One of two side supports in the upper frame of a cleaning robot, on the right. Datum: floor under the machine's middle, y rearward, z up, in mm; right is negative x.

- Foot: deck top at z 281.9, M5 threads at (-110, -42), (-110, 45) and (-110, 165).
- Head: top plate, underside at z 504.4, with 5.5 holes at (-139, -52) and (-139, 110).
- A cross wall meets it at x -123, with M4 threads at y 44, z 306 and 484.
- Rear covers screw on at y 198, x -110, z 306, 407 and 489, M4.
- A 0.95 kg computer hangs on the outside: M4 at y -61 and 111, z 345 and 445.
- A cliff sensor, with two M3 screws 30 apart, sits at (-145, -173, 301). Its seat is upright and turned 15° outward from straight ahead. It looks down at the floor, 40° ahead of plumb, so the line through its screws rises 40° toward the front.

Lifting the machine by its top pulls this post upward with 343 N at y -50, snatch included. 3,000 a year.

Everything here is a flat seat in one of a few directions, which suits one folded sheet: galvanised steel, 1.9 mm, laser-cut, with press nuts for the threads.

The web stands at x -125 and runs from y -82 to 198. A 25 mm flange turns inward onto the deck, and another turns inward at the rear for the covers. Two tabs turn outward under the top plate. The front one, at y -52, takes nearly all of the 343 N about 12 mm from its bend, which gives 149 MPa in a section of 46 × 1.9 mm. That is high for mild steel, so a lifting test must confirm it, and the foot's flange with it.

At the front the web runs on as a nose, bent outward by 15°. It aims the cliff sensor without a bracket of its own. The web has two large cut-outs, one of them behind the computer, between its screws.

The model, in CadQuery:

```python
"""Right upper post."""

import math
import cadquery as cq

UP = (0, 0, 1)
DOWN = (0, 0, -1)
FRONT = (0, -1, 0)


def sin(degrees):
    return math.sin(math.radians(degrees))


def cos(degrees):
    return math.cos(math.radians(degrees))


def tan(degrees):
    return math.tan(math.radians(degrees))


LIGHT = 1.9
CLEAR = {3: 3.4, 4: 4.5, 5: 5.5, 8: 8.5}
CLINCH = {3: 4.2, 4: 5.4, 5: 6.4}
SHELL_TOP = 515
LEDGE_END = 128
LEDGE_T = 4.2
STRIP_H = 4.5
DECK_Z, PLATE_TOP = 280, SHELL_TOP - STRIP_H - LEDGE_T
DECK_TOP = DECK_Z + LIGHT
PLATE_Z = PLATE_TOP - LIGHT
UPPER_POST_X = 125
UPPER_POST_Y = (-82, 198)
POST_FLANGE = 25
POST_BOLT_X, POST_BOLT_Y, POST_TOE_Y = 110, (45, 165), -42
PLATE_BOLTS = [(139, -52), (139, 110)]
BULKHEAD_BOLT_Y = 44
BULKHEAD_BOLT_Z = (306, 484)
REAR_SCREWS = [(POST_BOLT_X, 306), (POST_BOLT_X, 489)]
NOSE_KNEE, NOSE_TURN, NOSE_L, NOSE_TOP = -100, 15, 98, 317
CLIFF_ALONG = 76
CLIFF_Z = 301
CLIFF_AIM = 40
CLIFF_PITCH = 30
DOOR_Z = 411
DOOR_LEAN = 11.5
MOUTH_DEPTH = 22
AIR_Z = DOOR_Z - MOUTH_DEPTH * sin(DOOR_LEAN)
COMPUTER_AT = (25, 395)


def front_cliff():
    """The seat of a cliff sensor, which looks along its own -y."""
    ahead = cq.Vector(sin(NOSE_TURN), -cos(NOSE_TURN), 0)
    normal = cq.Vector(cos(NOSE_TURN), sin(NOSE_TURN), 0)
    sight = ahead * tan(CLIFF_AIM) + cq.Vector(DOWN)
    point = cq.Vector(UPPER_POST_X, NOSE_KNEE, CLIFF_Z) + ahead * CLIFF_ALONG
    return cq.Plane(origin=point, xDir=normal.cross(sight), normal=normal)


def pierce(spots, d, reach=4):
    """A hole through the wall that each spot lies on."""
    return spots.circle(d / 2).extrude(reach, both=True)


def window(x, y, z, w, l, r, h):
    """A rounded rectangle raised along x."""
    return cq.Workplane("YZ", origin=(x, y, z)).rect(w, l).extrude(h).edges("|X").fillet(r)


def flange(start, end, back, way, height, t):
    """A square bend of inside radius t along the outer corner start to end: the sheet arrives from back and leaves along way."""
    plane = cq.Plane(origin=start, xDir=way, normal=cq.Vector(way).cross(cq.Vector(back)))
    outer = 2 * t - 2 * t * cos(45)
    inner = 2 * t - t * cos(45)
    return (
        cq.Workplane(plane)
        .moveTo(0, 2 * t)
        .threePointArc((outer, outer), (2 * t, 0))
        .lineTo(height, 0)
        .lineTo(height, t)
        .lineTo(2 * t, t)
        .threePointArc((inner, inner), (t, 2 * t))
        .close()
        .extrude((cq.Vector(end) - cq.Vector(start)).Length)
    )


def make_left_upper_post():
    t, x, (front, rear) = LIGHT, UPPER_POST_X, UPPER_POST_Y
    foot, head = DECK_TOP + 2 * t, PLATE_Z - 2 * t
    part = cq.Workplane("XY", origin=(x - t, front, foot)).box(t, rear - 2 * t - front, head - foot, centered=False)
    part = part.union(flange((x, front, DECK_TOP), (x, rear - 18, DECK_TOP), UP, (-1, 0, 0), POST_FLANGE, t))
    for start, end in ((front, -36), (84, LEDGE_END)):
        part = part.union(flange((x - t, start, PLATE_Z), (x - t, end, PLATE_Z), DOWN, (1, 0, 0), POST_FLANGE, t))
    part = part.union(flange((x, rear, DECK_TOP + 12), (x, rear, PLATE_Z - 7), FRONT, (-1, 0, 0), POST_FLANGE, t))

    # A nose, bent outward, carries the cliff sensor
    tip_x, tip_y = x + NOSE_L * sin(NOSE_TURN), NOSE_KNEE - NOSE_L * cos(NOSE_TURN)
    knee = (x - t, NOSE_KNEE - t * tan(NOSE_TURN / 2))
    middle = (NOSE_TOP + foot) / 2
    nose = (
        cq.Workplane("XY", origin=(0, 0, foot))
        .polyline([
            (x, front),
            (x, NOSE_KNEE),
            (tip_x, tip_y),
            (tip_x - t * cos(NOSE_TURN), tip_y - t * sin(NOSE_TURN)),
            knee,
            (x - t, front),
        ])
        .close()
        .extrude(NOSE_TOP - foot)
        .edges(cq.selectors.NearestToPointSelector((x, NOSE_KNEE, middle)))
        .fillet(t)
        .edges(cq.selectors.NearestToPointSelector((*knee, middle)))
        .fillet(2 * t)
    )
    part = part.union(nose)

    cliff_screws = [(CLIFF_PITCH / 2, 0), (-CLIFF_PITCH / 2, 0)]
    post_bolts = [(POST_BOLT_X, y) for y in (*POST_BOLT_Y, POST_TOE_Y)]
    bulkhead_bolts = [(BULKHEAD_BOLT_Y, z) for z in BULKHEAD_BOLT_Z]
    return (
        part
        .cut(pierce(cq.Workplane(front_cliff()).pushPoints(cliff_screws), CLINCH[3]))
        .cut(pierce(cq.Workplane("XY", origin=(0, 0, DECK_TOP)).pushPoints(post_bolts), CLEAR[5]))
        .cut(pierce(cq.Workplane("XY", origin=(0, 0, PLATE_Z)).pushPoints(PLATE_BOLTS), CLINCH[5]))
        .cut(pierce(cq.Workplane("XZ", origin=(0, rear, 0)).pushPoints([*REAR_SCREWS, (POST_BOLT_X, AIR_Z)]), CLINCH[4]))
        .cut(pierce(cq.Workplane("YZ", origin=(x, 0, 0)).pushPoints(bulkhead_bolts), CLEAR[4]))
        .cut(window(x - 3, *COMPUTER_AT, 130, 110, 20, 4))
        .cut(window(x - 3, 152, COMPUTER_AT[1], 46, 150, 15, 4))
    )


computer_screws = cq.Workplane("YZ", origin=(-UPPER_POST_X, *COMPUTER_AT)).rarray(172, 100, 2, 2)

result = make_left_upper_post().mirror("YZ").cut(pierce(computer_screws, CLINCH[4]))
```
